First seal on the turning stem of a water valve, on the wet side, ahead of the O-rings.

Interfaces, with heights from the roof of the groove that holds it:
- Groove: closed above and below, 28.0 mm in diameter and 4.5 mm high, with an epoxy-coated wall.
- The throat above and below the groove is 22.5 mm wide; the seal has to get in through it.
- Stem: 22.0 mm, finely turned. It rotates about 17 turns per operation and moves at most 0.4 mm along its axis.
- On assembly a 20 mm thread passes through the seal from above and should not touch it.
- Water at up to 16 bar comes from below, drinking water or heating water at 115 °C. Silicone grease is used.
- Quantity: 4,000 a year.

Pressure comes from one side only, so a U-ring suits: its lips point down and the water spreads them. EPDM bears hot water and the silicone grease, and it folds through the 22.5 mm throat.

When free, the lips measure 21.3 mm inside and 29.2 mm outside. That is 0.35 mm of grip a side on the stem and 0.6 mm on the coated wall, enough to seal before pressure builds up. The 20 mm thread would clear the free lips by 0.65 mm all round, but it passes when the seal sits in its groove, where the wall presses the ring in by about 0.6 mm. That leaves some 0.05 mm, while the 22.5 mm throat lets the thread stray 1.25 mm sideways, so a bare thread would scrape the lips. A smaller lip can't cure this: the straying thread reaches 11.25 mm from the axis, and lips that grip the stem must start inside 11 mm. The thread therefore goes through under a smooth, greased sleeve, 22 mm outside and 20.2 mm inside, that covers its whole length and is drawn off from below once the lips sit on the stem. The sleeve's foot is closed and well rounded: it can stray 0.25 mm in the throat, where a square edge would reach 11.25 mm from the axis and catch the ring's back, which opens to 11.1 mm. The sleeve is a fitter's tool and changes nothing in the seal's shape.

The notch between the lips is 2 mm deep, half the height, and the lips are 1.1 mm thick at their ends. Towards the back the section tapers to about 0.1 mm clear of stem and wall, so only the lips rub. A height of 4 mm leaves 0.5 mm in the groove. The press mould parts at the lips' end faces, so flash stays off the sealing bands.

CAD program (CadQuery, mm):

```python
"""Stem cuff. A U-ring; its lips point down, at the water. Heights are from the lips' ends, not from the groove's roof."""

import cadquery as cq

coat = 0.25  # epoxy on the groove's wall; cuff_d is the groove in bare iron
cuff_d = 28.5
cuff_h, cuff_lip, cuff_spread = 4, 1.1, 0.35
land_d = 22  # also the outside of the sleeve that covers the stem's thread at assembly


def turned(*points):
    """The solid that an outline of (radius, height) makes about Z."""
    return cq.Workplane("XZ").polyline(points).close().revolve(360, (0, 0, 0), (0, 1, 0))


inner, outer = land_d / 2 - cuff_spread, cuff_d / 2 + cuff_spread
middle, taper = (inner + outer) / 2, cuff_spread + 0.1

result = turned((inner, 0), (inner + cuff_lip, 0), (middle - 0.4, cuff_h / 2), (middle + 0.4, cuff_h / 2), (outer - cuff_lip, 0),
                (outer, 0), (outer, 1), (outer - taper - coat, cuff_h), (inner + taper, cuff_h), (inner, 1))
```
